- Makes transparent cells visible: in an objective's pupil plane it dims the direct light and shifts it against the scattered light.
- Direct light crosses the plane in a ring from 3.2 to 4.4 mm in diameter; the whole beam is 14.9 mm across.
- The direct light should drop to about 15% and shift by a quarter wave at 546 nm.
- It sits in a cell with a 16.25 mm bore, against a ledge with a 15.4 mm opening, and is loaded from the rear.
- The next lens comes to 1.26 mm behind the ledge.
- Indoors, 5 to 40 °C, sealed from oil; no load.
- 600 a year. Lens makers and coaters are outside suppliers.

The films need a surface that is easy to mask and cheap to reject, so the carrier is a flat disc and not a lens face. It is cut from soda-lime crown sheet, lapped and polished on both sides.

At 16.2 mm across, the disc leaves 0.05 mm in the bore for cement and overlaps the 15.4 mm ledge by 0.4 mm all round, of which 0.2 mm is flat seat inside the chamfer. The 14.9 mm beam passes inside that opening. A thickness of 1 mm leaves 0.26 mm to the next lens. Both edges have 0.2 mm chamfers against chipping.

The ring is 0.6 mm wide on a mean diameter of 3.8 mm, so it spans exactly 3.2 to 4.4 mm. A wider one would dim more of the scattered light. A coater deposits its films through masks, to pass 15% and give the quarter-wave shift. The ring is on the front face, the one that meets the ledge.

CAD program (build123d, mm):

```python
"""Phase plate."""

from build123d import *

EDGE = 0.2  # edge break; it clears the corner radius that the lathe leaves in the mating piece
FACES = [
    (0, 2.1, 0.25), (-2.33, 2.1, 5.64), (-4.32, 8.64, 0.12),  # front doublet, S-BSL7 and S-LAH58
    (-169, 13.4, 2.34), (-15.76, 14.2, 0.12),  # meniscus, S-NBH56
    (10.53, 16.4, 3.51), (26.2, 15.4, 1.96),  # meniscus, S-FPL51
    (0, 16.2, 1), (0, 16.2, 0.26),  # phase plate in the pupil, B270
    (81, 15.6, 0.7), (7.99, 13.7, 7.05), (-11.02, 13.7, 0.12),  # doublet, S-NBH56 and S-FPL51
    (16.36, 14.6, 0.6), (7.44, 11.5, 6.4), (-7.14, 11.5, 0.6), (-32.6, 11.5, 0.12),  # triplet, N-KZFS4, S-FPL53 and N-KZFS2
    (5.62, 9.8, 3.64), (0, 9.8, 2.65), (3.33, 5.1, 2.74),  # doublet, S-FPM2 and S-NBH56
    (-4.9, 5.1, 0.6), (86.5, 8, 1.15),  # biconcave lens, N-KZFS5
    (-8.16, 6.6, 0.6), (28.3, 10.8, 5), (-8.31, 10.8, 0),  # rear doublet, N-KZFS2 and S-NBH56
]
PLATE_D = FACES[7][1]
PLATE_T = FACES[7][2]
PHASE_D, PHASE_W = 3.8, 0.6  # the ring covers NA 0.40 to 0.55, the cone of a Ph3 annulus
PHASE_T = 0.02  # drawn thick so that the ring shows; the real films, under 0.001, pass 15% and shift green light a quarter wave
ON_FLOOR = (Align.CENTER, Align.CENTER, Align.MIN)

with BuildPart() as plate:
    Cylinder(PLATE_D / 2, PLATE_T, align=ON_FLOOR)
    chamfer(plate.edges().filter_by(GeomType.CIRCLE), EDGE)
    with BuildSketch(Plane.XY.offset(PLATE_T)):
        Circle((PHASE_D + PHASE_W) / 2)
        Circle((PHASE_D - PHASE_W) / 2, mode=Mode.SUBTRACT)
    extrude(amount=PHASE_T)

result = plate.part
```
